Between a small drone's frame plate and the ring round its propeller, this part holds the ring's outermost point. Measured from the rotor axis and the plate's top face, the 1.6 mm plate offers a 2.2 mm hole 10.6 mm out, crossed by a radial slot 3.55 × 1.35 mm; the ring's inner face lies at 26.5 mm, with a 2.2 mm hole 10.1 mm up; the motor fills a 7 mm radius, and the blades pass 13.2 mm up from 21 mm outward. A crash puts 10 N upward on the ring at 27.5 mm, or 10 N inward at 14.3 mm up, and 20,000 are needed a year for dry indoor and outdoor flying.

The part must climb from a foot beside the motor to a head under the blades, and hold an M2 thread at each end. Aluminium 6061-T6 keeps such small threads through repeated repairs. A flat profile, 3.6 mm thick, can be milled lying down from both sides.

The head's top stands at 12.3 mm, which leaves the blades 0.9 mm. Its end face, 26.4 mm out, meets the ring's bore. Under the foot a chamfered key, 3.4 × 1.2 × 1 mm, drops into the plate's slot, so one screw is enough and the bracket can't swing round it.

Between foot and head the profile narrows to a neck of about 1.7 mm, with large radii on both sides. If it takes the upward 10 N alone, the neck sees 10 × 9.6 = 96 N mm on 3.6 × 1.7² / 6 = 1.7 mm³, about 55 MPa. The alloy yields near 275 MPa.

The part in build123d (millimetres):

```python
"""Guard bracket."""

import math
from build123d import *

THREAD_D = 2
TAP_DRILL_D = 1.6
TAP_ROOM = 0.8
COUNTERSINK_D = 2.4
GUARD_R = 27.5
GUARD_WALL = 1
GUARD_Z = 11.3
GUARD_SCREW_DROP = 1.2
GUARD_SCREW_Z = GUARD_Z - GUARD_SCREW_DROP
FITTING_T, FOOT_THREAD_L = 3.6, 3.2
HEAD_H, HEAD_THREAD_L = 3.8, 3.8
HEAD_UNDER = GUARD_SCREW_Z - HEAD_H / 2
BRACKET_HEEL, BRACKET_TOE, BRACKET_FOOT_HOLE = 8.7, 13, 10.6  # from the motor's axis
BRACKET_TIP = math.sqrt((GUARD_R - GUARD_WALL) ** 2 - (FITTING_T / 2) ** 2)
BRACKET_TOP = GUARD_SCREW_Z + 2.2  # the blades pass 0.9 above it
BRACKET_KNEE, BRACKET_WAIST, BRACKET_BROW = (BRACKET_HEEL, 5.4), (19.2, 9.7), (21.2, BRACKET_TOP)
BRACKET_THROAT, BRACKET_INSTEP = (17.8, HEAD_UNDER), (BRACKET_TOE, 3.2)
KNEE_R, WAIST_R, BROW_R, THROAT_R, INSTEP_R, CROWN_R = 4.5, 4, 1.5, 10, 4, 1
KEY_L = 3.4
KEY_W = 1.2
KEY_H = 1
KEY_CHAMFER = 0.25


def near(sketch, *points):
    """The sketch's corners that lie nearest to the points."""
    return [sketch.vertices().sort_by_distance((*p, 0))[0] for p in points]


def rounded_outline(corners):
    """A face through corners that each have a radius of their own, or none."""
    with BuildSketch(mode=Mode.PRIVATE) as outline:
        Polygon(*[corner[:2] for corner in corners], align=None)
        for x, y, radius in corners:
            if radius:
                fillet(near(outline, (x, y)), radius)
    return outline.sketch


def tapped_hole(length, sink=(COUNTERSINK_D - THREAD_D) / 2):
    """What drill, countersink and tap take out for a blind M2 hole, downward from the origin."""
    floor, mouth = -length - TAP_ROOM, [(THREAD_D / 2, -sink), (THREAD_D / 2 + sink, 0)] if sink else [(THREAD_D / 2, 0)]
    with BuildPart(mode=Mode.PRIVATE) as hole:
        with BuildSketch(Plane.XZ):
            Polygon((0, 0), (0, floor - 0.3 * TAP_DRILL_D), (TAP_DRILL_D / 2, floor), (TAP_DRILL_D / 2, -length), (THREAD_D / 2, -length), *mouth, align=None)
        revolve(axis=Axis.Z)
    return hole.part


def foot_key():
    """The key under the bracket's foot, with its lead-in."""
    with BuildPart(mode=Mode.PRIVATE) as key:
        with BuildSketch():
            SlotOverall(KEY_L, KEY_W)
        extrude(amount=-KEY_H)
        chamfer(key.edges().group_by(Axis.Z)[0], KEY_CHAMFER)
    return key.part


def bracket_outline(under=0):
    """The bracket's side; its foot goes on below the plate's face by under, which is the stock for its key."""
    return rounded_outline([(BRACKET_HEEL, -under, 0), (BRACKET_TOE, -under, 0), (*BRACKET_INSTEP, INSTEP_R), (*BRACKET_THROAT, THROAT_R), (BRACKET_TIP, HEAD_UNDER, 0),
                            (BRACKET_TIP, BRACKET_TOP, 0), (*BRACKET_BROW, BROW_R), (*BRACKET_WAIST, WAIST_R), (*BRACKET_KNEE, KNEE_R)])


side = Plane.XZ * bracket_outline()
with BuildPart() as bracket:
    extrude(side, amount=FITTING_T / 2, both=True)
    with BuildSketch(Plane.YZ):  # the raised head's edges are rounded
        with Locations((0, BRACKET_TOP)):
            Rectangle(2 * FITTING_T, 2 * CROWN_R)
            RectangleRounded(FITTING_T, 3 * CROWN_R, CROWN_R, align=(Align.CENTER, Align.MAX), mode=Mode.SUBTRACT)
    extrude(amount=GUARD_R, mode=Mode.SUBTRACT)
    with Locations((BRACKET_FOOT_HOLE, 0)):
        add(foot_key())
    with Locations(Pos(BRACKET_FOOT_HOLE, 0, -KEY_H) * Rot(X=180)):
        add(tapped_hole(KEY_H + FOOT_THREAD_L, sink=0), mode=Mode.SUBTRACT)
    with Locations(Plane.YZ.offset(BRACKET_TIP).location * Pos(0, GUARD_SCREW_Z)):
        add(tapped_hole(HEAD_THREAD_L), mode=Mode.SUBTRACT)

result = bracket.part
```
